Each screw drive of a wafer stage has a small stepping motor in front of its bearing block. This part joins the two and keeps them in line. Measure from the common axis and the block's front face.

The block has a spigot 21.97 mm in diameter and 3 mm long. Two M4 × 12 screws, 31 mm apart across the axis, arrive through a 5 mm wall. The motor is 28 mm square, with a pilot 21.97 mm in diameter and 2 mm long, and four M2.5 threads on a 23 mm square, only 2.5 mm deep. Its 20 mm shaft must enter a coupling by 8 mm or more; the coupling starts 1.5 mm inside the block.

A motor can fits on the same side as the motor, with M3 screws on a 33 mm square. A lead cover lies 20 mm to one side, beyond one of the M4 screws, on two M3 screws 16 mm apart and 5 mm in front of the block's face.

Torque is 0.12 N·m. The drives run in a clean room, and 200 mounts are needed yearly.

The motor and screw must share one axis. I bore a single 22 mm hole right through, and both spigots enter it, one from each side. They use 3 + 2 = 5 mm of its length, and each has only 0.03 mm of play on diameter.

The mount is milled from 6061-T6, 40 mm square and 10 mm thick. The shaft then enters the coupling by 20 − 10 − 1.5 = 8.5 mm.

The motor's threads are shallow. Its screws sit in counterbores 4 mm deep, which leaves 6 mm of metal, so an 8 mm screw enters the motor by 2 of its 2.5 mm. The sunk heads also let the mount lie flat on the block.

The two M4 threads reach 0.5 mm under the motor's edge, but their screws enter 7 mm and stop 3 mm short of the far face. Four M3 threads near the corners take the can, and two in one side take the lead cover.

The part in CadQuery (millimetres):

```python
"""Motor mount."""

import cadquery as cq


def grid(xs, ys):
    return [(x, y) for x in xs for y in ys]


def both(size, middle=0):
    return (middle - size, middle + size)


PITCH = {1.6: 0.35, 2: 0.4, 2.5: 0.45, 3: 0.5, 4: 0.7, 5: 0.8, 6: 1, 12: 1, 16: 1, 35: 1}
CLEAR = {2: 2.4, 2.5: 2.9, 3: 3.4, 4: 4.5}
COUNTERBORE = {2.5: 5.2, 3: 6, 4: 8}
PILOT_D = 22
MOUNT_W, MOUNT_T, MOUNT_SCREWS = 40, 10, grid(both(15.5), [0])
MOTOR_SCREWS = grid(both(11.5), both(11.5))
MOTOR_SINK = 4
CAN_SCREWS = grid(both(16.5), both(16.5))
LEAD_BAR_SCREWS = grid([5], both(8))


def tapped(face, points, d, depth):
    """A blind thread and its tap drill."""
    drilled = face.pushPoints(points).hole(d - PITCH[d], depth + 1.6 * PITCH[d])
    return drilled.copyWorkplane(face).pushPoints(points).hole(d, depth)


mount = (
    cq.Workplane("XY")
    .box(MOUNT_W, MOUNT_W, MOUNT_T, centered=(True, True, False))
    .faces(">Z").workplane(origin=(0, 0, 0))
    .hole(PILOT_D)
    .faces("<Z").workplane(origin=(0, 0, 0))
    .pushPoints(MOTOR_SCREWS)
    .cboreHole(CLEAR[2.5], COUNTERBORE[2.5], MOTOR_SINK)
)
for d, points in ((4, MOUNT_SCREWS), (3, CAN_SCREWS)):
    mount = mount.faces(">Z").workplane(origin=(0, 0, 0)).pushPoints(points).hole(d)

mount = tapped(
    mount.faces(">X").workplane(origin=(MOUNT_W / 2, 0, 0)),
    [(v, u) for u, v in LEAD_BAR_SCREWS],
    3,
    5,
)

result = mount
```
